The rear end of a generator's alternator carries a voltage regulator, brushes and a rectifier with live tags, all within 77 mm of the shaft's axis and, with their wires, 40 mm high from the bracket's end face. This cover must keep fingers off them and let cooling air in through at least 4,000 mm² of openings. It seats on that round face, about 207 mm across, with two M5 screws 96 mm either side of the axis, and a cable grommet needs a 24 mm hole in its side, 26 mm from the face and 45 degrees above horizontal towards the control panel, which is on the left as one faces the cover's closed end; it works outdoors, and 20,000 are needed a year.

I draw the cover as a round pan in 0.91 mm DC01 steel. It is 162 mm across and 52 mm deep, which leaves 3 mm around the parts inside and 11 mm above the wires. A flat flange, 206 mm across, sits on the bracket's face and holds the two screw holes.

With the flange, the blank is about 276 mm across. Divided by 162 mm that is a draw ratio of 1.7, so one draw is enough. The crown has an 8 mm radius and the foot 4 mm, so the sheet can flow.

The air enters through fourteen slots in the end, 54 x 6 mm, together about 4,400 mm². At 6 mm wide they stop a finger. Slots and screw holes are pierced after drawing, and the cable hole is pierced through the side wall. Powder coat protects the steel.

CAD program (CadQuery, mm):

```python
"""End cover."""

import cadquery as cq

SIDES = (-1, 1)
TANK_T = 0.91
CLEAR = {3: 3.4, 4: 4.5, 5: 5.5, 6: 6.6, 8: 9, 10: 11, 12: 13}
COVER_SCREWS = [(s * 96, 0) for s in SIDES]
END_R, END_DEPTH, END_FLANGE, BOOT_Z, BOOT_ANGLE = 81, 52, 103, 26, 135
BOOT_HOLE = 24


def pan(r, depth, crown_r, foot_r, t, flange):
    """A drawn round pan, mouth down, with a flange; crown_r is inside, foot_r outside."""
    crown_x, crown_z = r - t - crown_r, depth - t - crown_r
    foot_x, foot_z = r + foot_r, t + foot_r
    return (
        cq.Workplane("XZ")
        .moveTo(flange, 0)
        .lineTo(flange, t)
        .lineTo(foot_x, t)
        .tangentArcPoint((r, foot_z), relative=False)
        .lineTo(r, crown_z)
        .tangentArcPoint((crown_x, depth), relative=False)
        .lineTo(0, depth)
        .lineTo(0, depth - t)
        .lineTo(crown_x, depth - t)
        .tangentArcPoint((r - t, crown_z), relative=False)
        .lineTo(r - t, foot_z)
        .tangentArcPoint((foot_x, 0), relative=False)
        .close()
        .revolve(360, (0, 0, 0), (0, 1, 0))
    )


cover = pan(END_R, END_DEPTH, 8, 4, TANK_T, END_FLANGE)

vents = cq.Workplane("XY").rarray(62, 12, 2, 7).slot2D(54, 6).extrude(END_DEPTH)
screws = cq.Workplane("XY").pushPoints(COVER_SCREWS).circle(CLEAR[5] / 2).extrude(TANK_T)
boot = (
    cq.Workplane("YZ", origin=(0, 0, BOOT_Z))
    .circle(BOOT_HOLE / 2)
    .extrude(END_FLANGE)
    .rotate((0, 0, 0), (0, 0, 1), BOOT_ANGLE)
)

result = cover.cut(vents).cut(screws).cut(boot)
```
